- Job: the lowest cover of a serving robot, and its bumper. A touch from any side must close a switch.
- Datum: the floor under the base's centre. Sizes in mm.
- Bottom plate: 422 wide, 452 long, corners about 70, sides slightly bowed. Underside 22 up, 8 thick. Four M4 threads in its underside at ±198 across, ±108 along.
- Switching strips: 3 thick, round the plate's front and rear rim from 92 off the middle. They close at 10 N after 1 mm.
- Foam pads on the plate keep the part centred.
- Sensors with 8 mm eyes look down at ±172, ±184.
- Cover above: lower edge 88.5 up, 446 × 474 outside.
- Keep 15 clear of the floor.
- Wet mopping, kicks and chair legs. 2,000 a year.

A bumper that works from every side has to move as one piece, so this is a single closed ring, moulded in PC-ABS for its toughness, with 3 mm walls. It runs from 19 to 87 mm above the floor and leaves a 1.5 mm seam under the cover above.

Small upright ribs inside the wall stand 1.5 mm off the switching strips. With the strip's own 1 mm, the ring can move 2.5 mm.

The foot is a narrow flange, 2.5 mm thick, tucked under the bottom plate. At each M4 thread it widens to a lug with a 12 mm hole. A 6 mm sleeve on the screw then leaves 3 mm all round, more than the travel. Under each lug goes a 20 mm washer, 1.25 mm thick, as the screw's head, 7.6 mm wide, would slip through the hole. With a 3 mm long sleeve the flange hangs 0.5 mm loose on these washers and slides freely. The screws need button heads: 2.2 mm high, they end about 15.5 mm above the floor. Under each sensor the flange is cut back to 13 mm across, so the eye stays clear wherever the ring is pushed.

The model, in FreeCAD:

```python
"""Skirt."""

import math
import FreeCAD as App
import Part
from FreeCAD import Vector

SIDES = (1, -1)  # left, right
DRAFT = math.tan(math.radians(1))
SEAM = 0.5
WALL = 3
ROOT_R = WALL / 2  # where two walls meet
END_R, SIDE_R = 520, 1600  # bow of the ends and of the sides
SKIRT_Z = 19
CREASE_Z = 88
SKIRT_ROWS = [(CREASE_Z - 1, 223, 237, 81, 0), (SKIRT_Z, 219, 234, 78, 4), (SKIRT_Z, 189, 204, 48, 0)]
FLANGE_W, SKIRT_SCREW, LUG_D, LUG_HOLE = 12, (198, 108), 22, 12  # the skirt's foot
STRIP_T, STRIP_FROM, STRIP_TRAVEL, SKIRT_PLAY, SKIRT_RIB_D = 3, 92, 1, 1.5, 3
PLATE_Z, PLATE_T = SKIRT_Z + WALL, 8
PLATE_PLAN = (211, 226, 70)
FLOOR_Z = PLATE_Z + PLATE_T
DROP_AT = (172, 184)
DROP_EYE = 8


def four(x, y):
    return [(i * x, k * y) for i in SIDES for k in SIDES]


def plan(z, half_w, half_l, corner):
    """The base from above: four bowed sides and four round corners."""
    a, b = Vector(0, half_l - END_R, 0), Vector(half_w - SIDE_R, 0, 0)
    ra, rb, d = END_R - corner, SIDE_R - corner, (b - a).Length
    along, u = (ra**2 - rb**2 + d**2) / (2 * d), (b - a).normalize()
    c = a + u * along + Vector(u.y, -u.x, 0) * math.sqrt(ra**2 - along**2)
    p, q = c + (c - a).normalize() * corner, c + (c - b).normalize() * corner
    ring = [Vector(0, half_l, 0), p, c + (p + q - c * 2).normalize() * corner, q, Vector(half_w, 0, 0)]
    ring += [Vector(v.x, -v.y, 0) for v in ring[-2::-1]]
    ring += [Vector(-v.x, v.y, 0) for v in ring[-2:0:-1]]
    ring = [Vector(v.x, v.y, z) for v in ring[::-1]]
    arcs = [Part.Arc(ring[k - 1], ring[k], ring[(k + 1) % 16]).toShape() for k in range(1, 16, 2)]
    return Part.Face(Part.Wire(arcs))


def skin(section, rows, wall=0):
    """A body lofted through rows (z, sizes..., reach of the rounding). With a wall it is the room inside, which runs past the open end at the first row."""
    line = [Vector(row[1], row[0], 0) for row in rows]
    ways, hand = [(b - a).normalize() for a, b in zip(line, line[1:])], math.copysign(1, rows[-1][0] - rows[0][0])
    mix = lambda a, b, t: tuple(u + (v - u) * t for u, v in zip(a, b))
    moved = []
    for k, row in enumerate(rows):
        a, b = ways[max(k - 1, 0)], ways[min(k, len(ways) - 1)]
        shift = Vector(-a.y - b.y, a.x + b.x, 0) * (hand * wall / (1 + a.dot(b)))
        moved.append((row[0] + shift.y, *(v + shift.x for v in row[1:-1])))
    bands, last = [], mix(moved[0], moved[1], -bool(wall) * 1.5 / math.dist(moved[0][:2], moved[1][:2]))
    for k in range(1, len(rows)):
        if not rows[k][-1]:
            bands, last = [*bands, [last, moved[k]]], moved[k]
            continue
        half = math.atan2(ways[k - 1].cross(ways[k]).z, ways[k - 1].dot(ways[k])) / 2
        reach = max(rows[k][-1] - hand * wall * math.tan(half), 0.6)
        a, b = (mix(moved[k], moved[j], reach / math.dist(moved[k][:2], moved[j][:2])) for j in (k - 1, k + 1))
        weights = [((1 - t) ** 2, 2 * math.cos(half) * t * (1 - t), t * t) for t in (0, 0.2, 0.4, 0.6, 0.8, 1)]
        bands += [[last, a], [tuple(sum(w * v for w, v in zip(three, column)) / sum(three) for column in zip(a, moved[k], b)) for three in weights]]
        last = b
    bands = [band for band in bands if abs(band[0][0] - band[-1][0]) > 1e-6]
    faces = [section(*bands[0][0]), section(*bands[-1][-1])]
    for band in bands:
        faces += Part.makeLoft([section(*row).OuterWire for row in band], False, len(band) == 2, False, 8).Faces
    body = Part.makeCompound(faces)
    body.sewShape()
    return Part.makeSolid(body.Shells[0])


def pin(p, along, z0, z1, d):
    """A round boss that is d across at its tip z1 and widens toward z0. Its seam points along the wall."""
    height = z1 - z0
    cone = Part.makeCone(d / 2 + DRAFT * height, d / 2, height, Vector(p.x, p.y, z0))
    cone.rotate(Vector(p.x, p.y, z0), Vector(0, 0, 1), math.degrees(math.atan2(along.y, along.x)))
    return cone


def skirt_room():
    """Its floor hangs clear of the bottom plate, and runs round into the wall."""
    rim, corner, floor = SKIRT_ROWS
    return skin(plan, [rim, (SKIRT_Z - SEAM, *corner[1:4], WALL + ROOT_R), (SKIRT_Z - SEAM, *floor[1:])], WALL)


def plate_rim(out):
    return plan(0, *(size + out for size in PLATE_PLAN))


ribs = []
for edge in plate_rim(STRIP_T + SKIRT_PLAY + SKIRT_RIB_D / 2).Edges:
    for t in (edge.FirstParameter, (edge.FirstParameter + edge.LastParameter) / 2):
        ribs.append((edge.valueAt(t), edge.tangentAt(t)))

skirt = skin(plan, SKIRT_ROWS).cut(skirt_room())
skirt = skirt.fuse([pin(p, along, PLATE_Z - 1, FLOOR_Z, SKIRT_RIB_D) for p, along in ribs if abs(p.y) > STRIP_FROM])

# open floor, with a lug at each sleeve and a notch under each drop sensor
cut_z, cut_h = SKIRT_Z - 1, WALL + 2
opening = plan(cut_z, *(size - FLANGE_W for size in SKIRT_ROWS[1][1:4])).extrude(Vector(0, 0, cut_h))
lugs = [Part.makeCylinder(LUG_D / 2, cut_h, Vector(x, y, cut_z)) for x, y in four(*SKIRT_SCREW)]
holes = [Part.makeCylinder(LUG_HOLE / 2, cut_h, Vector(x, y, cut_z)) for x, y in four(*SKIRT_SCREW)]
notches = [Part.makeCylinder(DROP_EYE / 2 + SKIRT_PLAY + STRIP_TRAVEL, cut_h, Vector(x, y, cut_z)) for x, y in four(*DROP_AT)]
opening = opening.cut(lugs).fuse(notches).removeSplitter()
skirt = skirt.cut([opening.Solids[0], *holes])

result = skirt
Part.show(result)
```
